- Last piece on a long drive shaft inside a robot's forearm; it passes the torch's turning motion to a small gear beside it.
- The shaft is 12.01 mm thick here, with a 3 x 3 x 8 mm key.
- The mating gear has 21 teeth of module 1, unshifted, 20° pressure angle, case-hardened. Its axis is 31.5 mm away.
- Along the shaft, from a washer at 0: the mating teeth run from 0 to 10 mm, and a wall stands at 12 mm.
- The pocket round the shaft is 48 mm across.
- Up to 8 N m, reversing all day, in grease. Play ends up as error at the torch.
- One per robot, 1,000 a year.

The centre distance settles the teeth: 2 x 31.5 - 21 = 42, of module 1. The tip circle is then 44 mm, 2 mm clear of the pocket. The face is 10 mm wide, to use the whole mating tooth and stay 2 mm off the wall. At 8 N m the tooth force is 8,000 / 21 = 381 N, or 38 MPa before the form factor. Wear matters more than breakage, so the gear is 16MnCr5, hobbed and case-hardened. Each tooth is thinned by 0.04 mm, just enough to run freely.

A loose key would add play of its own. I grind the bore after hardening to 11.98 mm, a press fit of 0.03 mm, which alone holds well over 8 N m. The key stays as a second safeguard. With so small a bore the body can be a plain solid disc, turned and broached before hobbing.

CAD program (CadQuery, mm):

```python
"""Turn gear. z = 0 is the middle of its width, 5 mm from the washer, and z runs toward the wall."""

import math
import cadquery as cq

EDGE = 0.5  # lead-in chamfer
PRESS = 0.02
BACKLASH = 0.04
MODULE, TEETH = 1, 42
Z0, Z1 = -5, 5
TIP = MODULE * (TEETH + 2)
SIDES = (-1, 1)  # right, left
SHAFT = 12
KEY_WIDTH, KEY_HEIGHT = 3, 3  # DIN 6885 A, on the +x side


def polar(r, angle):
    return r * math.cos(math.radians(angle)), r * math.sin(math.radians(angle))


def half_tooth(r):
    """Half the angle that a 20 degree involute tooth takes at radius r."""
    pressure, pitch = math.radians(20), TEETH * MODULE / 2
    at = math.acos(min(1, pitch * math.cos(pressure) / r))
    thick = MODULE * math.pi / 2 - BACKLASH
    return math.degrees(thick / 2 / pitch + math.tan(pressure) - pressure - math.tan(at) + at)


def gear_outline(over=0):
    root, crest = TIP / 2 - 2.25 * MODULE, TIP / 2 + over
    flank_points = [(r, half_tooth(r)) for r in (root, (root + crest) / 2, crest)]
    step = 360 / TEETH
    outline = cq.Workplane("XY", origin=(0, 0, Z0))
    for k in range(TEETH):
        up, down = ([polar(r, k * step + s * a) for r, a in flank_points] for s in SIDES)
        outline = outline.lineTo(*up[0]) if k else outline.moveTo(*up[0])
        outline = outline.threePointArc(up[1], up[2]).lineTo(*down[2]).threePointArc(down[1], down[0])
    return outline.close()


key_floor = SHAFT / 2 - 0.6 * KEY_HEIGHT
key_roof = key_floor + KEY_HEIGHT + 0.3

blank = (
    cq.Workplane("XY", origin=(0, 0, Z0))
    .circle(TIP / 2)
    .circle((SHAFT - PRESS) / 2)
    .extrude(Z1 - Z0)
    .edges("%CIRCLE")
    .chamfer(EDGE)
)
keyway = cq.Workplane("XY").box(key_roof, KEY_WIDTH, 40, centered=(False, True, True))
teeth = gear_outline(0.05).extrude(Z1 - Z0)

result = blank.cut(keyway).intersect(teeth)
```
